At up to 4,000 rpm, this gear takes the motor's drive in a micro servo and hands it on at lower speed, running greased on a fixed 1.0 mm steel pin. Heights count from its underside: a 2.8 mm pad supports it at z -0.08, and another gear lies above at z 2.0. On one side, 5.85 mm from the pin, a 7-tooth motor pinion (module 0.3, 20°, shift +0.5, tip radius 1.45, z -0.1 to 1.3) drives it at 4.57:1 with 1.6 N; on the opposite side, 6.0 mm away, it drives a 42-tooth wheel (module 0.222, 17.5°, shift -0.45, tip radius 4.78, z 1.0 to 1.8) at 3.5:1 with 5 N, and a fixed 1.9 mm bush stands on that same axis up to z 0.92. Make 300,000 a year, for damp air.

The load is light, so room decides this gear. The ratio calls for 32 teeth, and at module 0.3 that makes a wheel of 4.96 mm tip radius. It passes the fixed bush with 6.0 - 0.95 - 4.96 = 0.09 mm to spare. The inward profile shift that matches the motor pinion also keeps the tips this low; a standard tooth would reach 5.1 mm and hit the bush.

The wheel is 0.8 mm thick and ends 0.2 mm under the driven wheel. A 12-tooth pinion stands on it and ends at z 1.92, as the thrust face for the gear above.

Both are moulded in one shot of PBT-GF30, which damp doesn't weaken. The 1.05 mm bore needs no machining, because 0.62 mm of rim round it fills well. Three gates lie in dimples that start just outside the support pad, so their scars never touch it.

CAD program (build123d, mm):

```python
"""First gear."""

import math
from collections import namedtuple
from build123d import *

UPPER_SEAM = 14.5
FIT = 0.05
OUTPUT_X, PIN_X = -6.0, 0.0
MOTOR_X = 5.85
WELL_DEEP = 0.2
Gear = namedtuple("Gear", "module teeth pressure_angle shift root_r foot_r tip_r")


def stage(centres, counts, pressure_angle, shift, pinion_radii, wheel_radii):
    """A pinion and its wheel, shifted by the same amount outward and inward."""
    module = 2 * centres / sum(counts)
    return Gear(module, counts[0], pressure_angle, shift, *pinion_radii), Gear(module, counts[1], pressure_angle, -shift, *wheel_radii)


MOTOR_PINION, FIRST_WHEEL = stage(MOTOR_X - PIN_X, (7, 32), 20, 0.5, (0.825, 0.9, 1.45), (4.28, 4.36, 4.96))  # module 0.3 is a stock hob size, for cutting the motor pinion
FIRST_PINION, SECOND_WHEEL = stage(PIN_X - OUTPUT_X, (12, 42), 17.5, 0.45, (1.15, 1.26, 1.66), (4.28, 4.44, 4.78))
THINNING = 0.08  # each tooth is thinned by this share of the module for backlash
FIRST_FACE = 0.8
SECOND_FACE = 0.8
WHEEL_GAP = 0.2
END_FLOAT = 0.08
BORE_CHAMFER = 0.1
GATES = 3
WHEEL_GATE_R = 2.0
DIMPLE_D = 1.0
DIMPLE_DEEP = 0.3
FIRST_Z = UPPER_SEAM - WELL_DEEP + WHEEL_GAP
SECOND_Z = FIRST_Z + FIRST_FACE + WHEEL_GAP
THIRD_Z = SECOND_Z + SECOND_FACE + WHEEL_GAP
PIN_D = 1.0
PIN_PLAY = 0.05  # of the moulded bores that run on the pin
UP = (Align.CENTER, Align.CENTER, Align.MIN)


def polar(radius, degrees):
    return radius * math.cos(math.radians(degrees)), radius * math.sin(math.radians(degrees))


def teeth(gear):
    """An involute gear with rounded roots and a tooth on +x."""
    pressure = math.radians(gear.pressure_angle)
    base_r = gear.module * gear.teeth / 2 * math.cos(pressure)
    foot_r, step = gear.foot_r, 360 / gear.teeth

    def half_angle(radius):
        roll = math.acos(min(base_r / radius, 1))
        at_pitch = (math.pi / 2 + 2 * gear.shift * math.tan(pressure) - THINNING) / gear.teeth
        return math.degrees(at_pitch + math.tan(pressure) - pressure - math.tan(roll) + roll)

    start_r = max(base_r, foot_r)
    radii = [start_r + (gear.tip_r - start_r) * share for share in (0, 0.15, 0.4, 0.7, 1)]
    edges = []
    for middle in (k * step for k in range(gear.teeth)):
        flanks = [[Vector(polar(r, middle + side * half_angle(r))) for r in radii] for side in (-1, 1)]
        feet = [polar(foot_r, middle + side * half_angle(foot_r)) for side in (-1, 1)]
        edges += [Edge.make_spline(flank) for flank in flanks]
        edges.append(Edge.make_three_point_arc(flanks[0][-1], polar(gear.tip_r, middle), flanks[1][-1]))
        edges.append(Edge.make_three_point_arc(feet[1], polar(gear.root_r, middle + step / 2), polar(foot_r, middle + step - half_angle(foot_r))))
        if foot_r < start_r:
            edges += [Edge.make_line(foot, flank[0]) for foot, flank in zip(feet, flanks)]
    return Face(Wire(edges))


wheel = FIRST_WHEEL
face = FIRST_FACE
pinion = FIRST_PINION
high = THIRD_Z - END_FLOAT - FIRST_Z
bore_d = PIN_D + PIN_PLAY
nose = 0

bore_r = bore_d / 2
with BuildPart() as gear:
    extrude(teeth(wheel), amount=face, dir=(0, 0, 1))
    extrude(teeth(pinion), amount=high - nose, dir=(0, 0, 1))
    if nose:
        Cylinder(pinion.root_r - FIT, high, align=UP)
    Cylinder(bore_r, high, align=UP, mode=Mode.SUBTRACT)
    Cone(bore_r + BORE_CHAMFER, bore_r, BORE_CHAMFER, align=UP, mode=Mode.SUBTRACT)
    with PolarLocations(WHEEL_GATE_R, GATES):
        Cylinder(DIMPLE_D / 2, DIMPLE_DEEP, align=UP, mode=Mode.SUBTRACT)

result = gear.part
```
